Inside the folded base of a welding positioner, three cross ribs carry the load from the frame out to the feet, one between each pair; that makes 450 a year. The space is 570 mm wide and 116 mm high, with 5 mm inside bend radii in its corners. A 60 mm square tube with 8 mm corners runs through at the top, on the centreline. On two of the three ribs, 10 mm lengthwise plates butt against the face, centred 215 mm either side of the middle. A pair of feet can take about 9 kN when the floor is uneven. Keep the weight down.

With 9 kN on a pair of feet, the rib is a short beam across the base, and it also keeps the thin folded walls square. It is laser-cut from 10 mm S235 and fills the space, 570 × 116 mm, so it can be welded to top, walls and lips.

The tube passes in a notch 60.6 mm wide and 60 deep, with 6 mm corners that clear the tube's 8 mm ones. That leaves 56 mm of depth under the tube. The four outer corners are clipped by 10 mm to clear the bends.

Four 60 mm holes take out about 0.9 kg. They lie at 90 and 170 mm from the middle, with 28 mm of plate above and below. The outer ones end at 200 mm, so the lengthwise plates, which begin at 210, land on solid metal.

The model, in CadQuery:

```python
"""Base rib. Crosses the base between each pair of feet, notched for the spine."""

import cadquery as cq

BASE_W = 580
BASE_H = 126
BASE_T = 5
SPINE = 60
SPINE_R = 8
BASE_RIB_T, BASE_RIB_CLIP, BASE_RIB_HOLE, BASE_RIB_HOLES = 10, 10, 60, (90, 170)

notch = (
    cq.Workplane("XY")
    .center(0, BASE_H / 2 - BASE_T)
    .rect(SPINE + 0.6, 2 * SPINE)
    .extrude(BASE_RIB_T)
    .edges("|Z")
    .fillet(SPINE_R - 2)
)

rib = (
    cq.Workplane("XY")
    .rect(BASE_W - 2 * BASE_T, BASE_H - 2 * BASE_T)
    .extrude(BASE_RIB_T)
    .edges("|Z")
    .chamfer(BASE_RIB_CLIP)
    .faces(">Z")
    .workplane(origin=(0, 0, 0))
    .pushPoints([(side * x, 0) for side in (-1, 1) for x in BASE_RIB_HOLES])
    .hole(BASE_RIB_HOLE)
    .cut(notch)
)

result = rib
```
